A plastic connector housing hangs from a steel ledge on a robot tool changer by two M3 cap screws, which pass through its 3 mm thick moulded foot. Around each screw sits one of these bushes: its upper end meets the ledge, the 5.5 mm screw head bears on its lower end, and it must keep the screw tight for years at up to 50 °C. Someone leaning on the cable's plug adds about 660 N to a screw, and the bush must not work loose in the foot when the housing is handled off the changer (4,000 pieces a year).

Plastic creeps under a screw head, so the clamping force has to run through metal from head to ledge. The bush is therefore exactly as long as the foot is thick, 3 mm.

It is turned from C360 brass rod, which cuts fast and does not rust. The bore is 3.3 mm, clearance for M3. The ends are 6 mm across, a little more than the screw head, so the head bears on brass only.

To hold it in the foot, the housing is moulded round it. A waist of 4.6 mm diameter, 1.6 mm long, leaves a 0.7 mm collar at each end, and the plastic that fills the waist locks the bush both ways.

The waist is the weakest section: π/4 × (4.6² − 3.3²) = 8.1 mm², so the 660 N of preload that the joint needs at least gives about 82 MPa. A preload of 2,000 N would give about 250 MPa, which is near the yield point of such brass, so the tightening torque has to be limited.

The model, in FreeCAD:

```python
"""Foot bush. Carries a module screw's preload through the plastic foot."""

import FreeCAD as App
import Part
from FreeCAD import Vector

FOOT_T = 3
BUSH_D, BUSH_WAIST_D, BUSH_WAIST_L, BUSH_BORE = 6, 4.6, 1.6, 3.3


def bush_outside():
    """From z = 0 down. The plastic keys into its waist."""
    collar = (FOOT_T - BUSH_WAIST_L) / 2
    waist = Part.makeCylinder(BUSH_WAIST_D / 2, FOOT_T, Vector(0, 0, -FOOT_T))
    collars = [
        Part.makeCylinder(BUSH_D / 2, collar, Vector(0, 0, z))
        for z in (-collar, -FOOT_T)
    ]
    return waist.multiFuse(collars).removeSplitter()


outside = bush_outside()
bore = Part.makeCylinder(BUSH_BORE / 2, FOOT_T + 2, Vector(0, 0, -FOOT_T - 1))

result = outside.cut(bore)
Part.show(result)
```
